This is the lower plate of a hanging pedestal, to which a robot's head is bolted; 30 a year. All places are given as (outward, sideways) in mm from the centre, and repeat in directions 60°, 180° and 300°. Above it stand steel tubes of 100 x 20 mm, centred at (67, 0), with their long side across the radius and a 16 mm wide inside. Below it lies a 14 mm base plate, held by M6 x 20 bolts from underneath at (22, −40) and (45, −46). Cable ducts of 27 x 15 mm pass at (67, −33), and an air line passes through a 20 mm hole at the centre. The head weighs about 6 kg and tilts the plate with up to 10 N m.

Bolts of 20 mm through a 14 mm base plate leave 6 mm, so I make the plate 6 mm thick and thread it right through. That is one full diameter of M6 thread in steel, and no nut has to be held inside the pedestal.

The outline is a triangle with cut corners, with points at (79, ±56) in each direction. It stands 2 mm outside the tubes' flat sides and 6 mm past their ends, which gives the weld a ledge.

S235 is laser cut with the centre hole and three 27.5 x 15.5 mm duct slots, which fall inside the tubes' openings. All six bolts lie clear of the tubes, the nearest thread 9 mm from a tube's face. I tap them after welding, so that they match the base plate. Corners are rounded to 3 mm.

The part in FreeCAD (millimetres):

```python
"""Pedestal plate."""

import math
import FreeCAD as App
import Part
from FreeCAD import Vector

ROOF_R = 3
CHAINS = (180, 300, 60)
PEDESTAL_AT = 67
PEDESTAL_PLATE_T, PEDESTAL_PLATE_CORNER = 6, (79, 56)
AIR_HOLE = 20  # way for a tool's air line
DUCT_AT = (PEDESTAL_AT, -33)
DUCT_L = 27
DUCT_W = 15
DUCT_PLAY = 0.5
BASE_BOLTS = ((22, -40), (45, -46))  # M6


def turned(point, degrees):
    c, s = math.cos(math.radians(degrees)), math.sin(math.radians(degrees))
    return (point[0] * c - point[1] * s, point[0] * s + point[1] * c)


def on_chains(*points):
    return [turned(p, a) for a in CHAINS for p in points]


BASE_BOLT_HOLES = on_chains(*BASE_BOLTS)


def duct_slots():
    x, y = DUCT_AT
    r = (DUCT_W + DUCT_PLAY) / 2
    h = (DUCT_L + DUCT_PLAY) / 2 - r
    a, b = Vector(x + r, y - h, 0), Vector(x + r, y + h, 0)
    c, d = Vector(x - r, y + h, 0), Vector(x - r, y - h, 0)
    outline = Part.Wire([
        Part.LineSegment(a, b).toShape(),
        Part.Arc(b, Vector(x, y + h + r, 0), c).toShape(),
        Part.LineSegment(c, d).toShape(),
        Part.Arc(d, Vector(x, y - h - r, 0), a).toShape(),
    ])
    slot = Part.Face(outline).extrude(Vector(0, 0, PEDESTAL_PLATE_T))
    return [slot.rotated(Vector(0, 0, 0), Vector(0, 0, 1), angle) for angle in CHAINS]


out, side = PEDESTAL_PLATE_CORNER
corners = [Vector(x, y, 0) for x, y in on_chains((out, -side), (out, side))]
outline = Part.makePolygon(corners + corners[:1])
plate = Part.Face(outline).extrude(Vector(0, 0, PEDESTAL_PLATE_T))
upright = [e for e in plate.Edges if e.BoundBox.ZLength > PEDESTAL_PLATE_T / 2]
plate = plate.makeFillet(ROOF_R, upright)

holes = [Part.makeCylinder(AIR_HOLE / 2, PEDESTAL_PLATE_T)]
holes += duct_slots()
for x, y in BASE_BOLT_HOLES:  # M6
    holes.append(Part.makeCylinder(6 / 2, PEDESTAL_PLATE_T, Vector(x, y, 0)))

result = plate.cut(holes)
Part.show(result)
```
